Two hand levers of a pair of pliers, each 4 mm thick and 0.075 mm apart, swing 32.5° against each other on this pivot, which carries 2,000 N across its axis. The front lever turns on it in a 5.5 mm hole; the rear lever must hold it fast, in a hole that is 5.4 mm across for the first 2.5 mm from the inner face and 4.4 mm for the rest. Both outer faces are free, the joint should keep about 0.15 mm of end play, and 20,000 are needed a year.

The load tries to bend the pin where the levers meet, so the full 5.4 mm shoulder must pass that plane and run on into the rear lever. There it sees 2,000 N × 2.1 mm / 15.5 mm³ = 270 MPa, with a yield of about 420. The 4.4 mm tail alone would see 500.

The shoulder is 6.65 mm long: 4 mm of front lever, 2.5 mm of seat and 0.15 mm of play. It lands on the floor of the stepped hole, so setting the tail clamps only the last 1.5 mm of the rear lever and the front one stays free.

Both outer faces are open, so the tail is set to a dome that matches the head, 6.8 mm across and 1.6 mm high. The rivet is cold headed from 23MnB4 wire and left soft for orbital riveting.

The model, in FreeCAD:

```python
"""Centre rivet."""

import FreeCAD as App
import Part
from FreeCAD import Vector

PLATE = 4  # thickness of each lever
GAP = 0.075  # on each side of a plate that turns
CENTRE_HOLE, CENTRE_TAIL = 5.5, 4.4
PLAY = 0.1  # off the shoulder's diameter
SEAT = 2.5  # a pivot's shoulder runs so far into the anchor plate, past its greatest bending; the floor sets the end play
CENTRE_HEAD = 6.8
HEAD_H, HEAD_RIM = 1.6, 0.5
SHOULDER_L = PLATE + 2 * GAP + SEAT
CENTRE_RIVET = (CENTRE_HEAD, CENTRE_HOLE - PLAY, SHOULDER_L, CENTRE_TAIL, PLATE - SEAT)  # head, shoulder d and length, tail d and length


def dome(d):
    """A rivet's head, standing on z = 0."""
    rise = HEAD_H - HEAD_RIM
    r = ((d / 2) ** 2 + rise**2) / (2 * rise)
    ball = Part.makeSphere(r, Vector(0, 0, HEAD_H - r))
    return Part.makeCylinder(d / 2, 2 * HEAD_H).common(ball)


def rivet(head_d, shoulder_d, shoulder, tail_d, tail):
    """Head above z = 0, shoulder and tail below."""
    down = Vector(0, 0, -1)
    return dome(head_d).multiFuse([
        Part.makeCylinder(shoulder_d / 2, shoulder, Vector(0, 0, 0), down),
        Part.makeCylinder(tail_d / 2, shoulder + tail, Vector(0, 0, 0), down),
    ])


def domed_rivet(head_d, shoulder_d, shoulder, tail_d, tail):
    """Its tail is set to a dome like its head."""
    tail_dome = dome(head_d).rotated(Vector(0, 0, 0), Vector(1, 0, 0), 180).translated(Vector(0, 0, -shoulder - tail))
    return rivet(head_d, shoulder_d, shoulder, tail_d, tail).fuse(tail_dome).removeSplitter()


result = domed_rivet(*CENTRE_RIVET)
Part.show(result)
```
